This is the visible outer half of a hollow handle arm on a pool robot. It also guides the push button that unlocks the handle. The arm helps the handle to float, so no water may get into its hollow.

Datum: the pivot axis, and the plane where the two halves meet; heights are outward.
- Outline at the plane: R26.5 round the pivot, 58 mm wide at 254 mm, corners R18.
- The inner half has a tongue 1.5 mm high, its outside 3.0 mm within the outline. Its floor is at −5.
- Button on the pivot axis: 27 mm in diameter, skirt bore 23 mm, skirt edge at 9.5 when out. It must stop after 4 mm. Water gets in round it.
- Pressed, the button's top is at 19.5; the arm must stay below that.
- Lift: 100 N along the arm, acting 17 mm inside the plane.
- Knocks and sun.
- Depth: 3 m of water.
- Needed: 40,000 a year.

Since water enters round the button, the button gets a well of its own. A tube in the moulding runs from the outer face down to the inner half's floor at −5, where its foot is welded all round, and shuts off the hollow.

The well is 28 mm wide at the top, 0.5 mm clear of the button all round. Its draft leaves 0.3 mm at 5.5, where it steps in to 23 mm. The skirt lands on that ledge after exactly 4 mm.

The wall is 2.8 mm, so the tongue slips inside it with 0.2 mm to spare and centres the halves for ultrasonic welding. The rim and the tube's foot are drawn as they are after welding; before the mould is made, both need an energy director about 0.5 mm high. In the closed box the lift and its offset cause only a few MPa, so knocks rather than lifting call for polycarbonate. It must be a UV-stabilised grade, since plain polycarbonate yellows and turns brittle in the sun.

The face stands 16 mm above the plane and 16.9 mm at the raised end, below the pressed button. The raised end also stands 0.9 mm outside the outline at its sides and end, and so overhangs the inner half. Toward the grip it sweeps in by 6 mm. The face also has a panel sunk by 1 mm, and the round end a small notch. The panel leaves 1.8 mm of wall, on which the water presses with 0.03 MPa at 3 m. Across the 50 mm wide hollow, even with edges free to tilt, that bends it with 0.03 × 50² / 8 = 9.4 N·mm per mm, or 6 × 9.4 / 1.8² = 17 MPa; polycarbonate yields at about 60 MPa. The part is moulded in its colour and parted at the weld line.

The part in CadQuery (millimetres):

```python
"""Outer arm. The teal half, with a sunk panel, a raised end and the button's well, which keeps the arm dry inside.
z points outward from the pivot axis's origin, which lies 7.5 mm inside the plane where the halves meet."""

import math
import cadquery as cq

WALL = 2.5
ARM_SPLIT = 7.5
ARM_T = 23.5
ARM_WALL = 2.8
ARM_R, ARM_END_W, ARM_L, ARM_CAP = 26.5, 58, 254, 186
ARM_NOTCH = (8, 4, 0.9)  # in the round end of the teal half
BUTTON_D = 27
BUTTON_SKIRT, BUTTON_TRAVEL = 17, 4


def tan(degrees):
    return math.tan(math.radians(degrees))


def polar(radius, degrees):
    return radius * math.cos(math.radians(degrees)), radius * math.sin(math.radians(degrees))


def rod(d, a, b, draft):
    """A round post or hole of diameter d at level a, which narrows by the draft down to level b."""
    return cq.Workplane(
        obj=cq.Solid.makeCone(d / 2, d / 2 - (a - b) * tan(draft), a - b, cq.Vector(0, 0, a), cq.Vector(0, 0, -1))
    )


def arm_plan(inset=0.0):
    """A handle arm from the side: round at the pivot, wider toward the grip."""
    r, half, end = ARM_R - inset, ARM_END_W / 2 - inset, ARM_L - inset
    lean = math.degrees(math.asin((ARM_END_W / 2 - ARM_R) / ARM_L))
    x, y = polar(r, 90 + lean)
    return (
        cq.Sketch()
        .arc((x, y), (-r, 0), (x, -y))
        .segment((end, -half))
        .segment((end, half))
        .close()
        .assemble()
        .vertices(">X")
        .fillet(18 - inset)
        .reset()
    )


def arm_slab(inset, a, b, draft=3):
    """The arm's outline from level a to level b; it is widest where its halves meet."""
    ends = [
        arm_plan(inset + abs(z - ARM_SPLIT) * tan(draft)).moved(cq.Location(cq.Vector(0, 0, z)))
        for z in (a, b)
    ]
    return cq.Workplane("XY").placeSketch(*ends).loft(ruled=True)


def arm_body(inset=0.0):
    """The teal half of an arm, which sweeps in toward the grip."""
    top = ARM_T - inset
    side = (
        cq.Workplane("XZ")
        .moveTo(-40, top)
        .lineTo(ARM_CAP + 10, top)
        .tangentArcPoint((ARM_L + 2, top - 6), relative=False)
        .lineTo(ARM_L + 2, 0)
        .lineTo(-40, 0)
        .close()
        .extrude(40, both=True)
    )
    return (
        arm_slab(inset, ARM_SPLIT, top + 1)
        .intersect(side)
        .edges()
        .filter(
            lambda e: e.BoundingBox().zmin > ARM_SPLIT + 3
            and abs(e.Center().y) + abs(e.Center().x - ARM_CAP - 10) > 1
        )
        .fillet(6 - inset)
    )


def arm_notch():
    w, h, depth = ARM_NOTCH
    return (
        cq.Workplane("XY", origin=(-ARM_R - depth + 0.2, 0, ARM_SPLIT))
        .rect(4 * depth, w)
        .extrude(h, taper=2)
    )


stop = BUTTON_SKIRT - BUTTON_TRAVEL

raised_end = arm_body(-0.9).intersect(
    cq.Workplane("XZ")
    .polyline([(ARM_CAP, 0), (ARM_CAP + 1, 30), (270, 30), (270, 0)])
    .close()
    .extrude(40, both=True)
)
panel = (
    cq.Workplane("XY", origin=(ARM_CAP / 2 - 12, 0, ARM_T - 1))
    .box(ARM_CAP + 12, 2 * ARM_R - 16, 3, centered=(True, True, False))
    .edges("|Z")
    .fillet(14)
)

arm = (
    arm_body()
    .union(raised_end)
    .cut(arm_body(ARM_WALL))
    .cut(panel)
    .union(rod(BUTTON_D + 5.4, ARM_T - 2, stop - 2.2, draft=1))
    .union(rod(BUTTON_D + 0.6, stop, WALL, draft=1))
    .cut(rod(BUTTON_D + 1, ARM_T, stop, draft=1))
    .cut(rod(BUTTON_D - 4, stop, 0, draft=1))
    .cut(arm_notch())
)

result = arm
```
